A gripper's jaw touches the end of a sand core through two of these, each pressed on with 940 N in normal work, and the sand bears no more than 0.3 MPa. Each sits on a steel upright 100 mm wide, level with its lower edge, over two M6 threads 40 mm apart and 15 mm above that edge; another pad begins 49 mm above the edge. The screws tighten on steel collars with a 16 mm head and a 10 mm stem 4.5 mm long, 9 mm high in all, which must hold the pad firmly and stay clear of the core as it wears.

The sand's limit asks for at least 940 / 0.3 = 3,130 mm² of contact. A face of 90 x 46 mm, less its two holes, gives 3,710 mm² and 0.25 MPa. It also stays 3 mm below the next pad.

Polyurethane of 80 Shore A is soft enough to follow a rough core and resists abrasion by sand. At twenty pads a year they are milled from 12 mm sheet, without a mould.

Each hole is stepped: 10.5 mm for the collar's stem and 16.5 mm for its head, which gives 0.25 mm all round. A web of 5 mm remains under the head. The stem is 4.5 mm long, so tightening squeezes the web by a tenth and grips it. The collar ends 3 mm below the face, and that is the wear allowance.

The model, in build123d:

```python
"""Side pad. Its back lies on the upright at z = 0; y points up the upright, from the pad's middle, 23 above the lower edge."""

from collections import namedtuple
from build123d import *

PAD_T, PAD_WEB, PAD_PLAY = 12, 5, 0.25  # the web lies under a collar's head
PAD_COLLAR_D = 16
PAD_STEM_D = 10
SIDE_PAD_W, SIDE_PAD_H, SIDE_PAD_HOLES, SIDE_PAD_HOLES_Z = 90, 46, 40, 15
UP, DOWN = (Align.CENTER, Align.CENTER, Align.MIN), (Align.CENTER, Align.CENTER, Align.MAX)
CUT = Mode.SUBTRACT


def pair(gap, middle=0):
    return (middle - gap / 2, middle + gap / 2)


def bored(d, depth):
    Cylinder(d / 2, depth, align=DOWN, mode=CUT)


SIDE_PAD_SCREWS = [(x, SIDE_PAD_HOLES_Z) for x in pair(SIDE_PAD_HOLES)]
Pad = namedtuple("Pad", "length width holes")  # holes from the pad's middle
SIDE_PAD = Pad(SIDE_PAD_W, SIDE_PAD_H, [(x, y - SIDE_PAD_H / 2) for x, y in SIDE_PAD_SCREWS])
pad = SIDE_PAD

with BuildPart() as rubber:
    Box(pad.length, pad.width, PAD_T, align=UP)
    with Locations(*[(x, y, PAD_T) for x, y in pad.holes]):
        bored(PAD_STEM_D + 2 * PAD_PLAY, PAD_T)
        bored(PAD_COLLAR_D + 2 * PAD_PLAY, PAD_T - PAD_WEB)

result = rubber.part
```
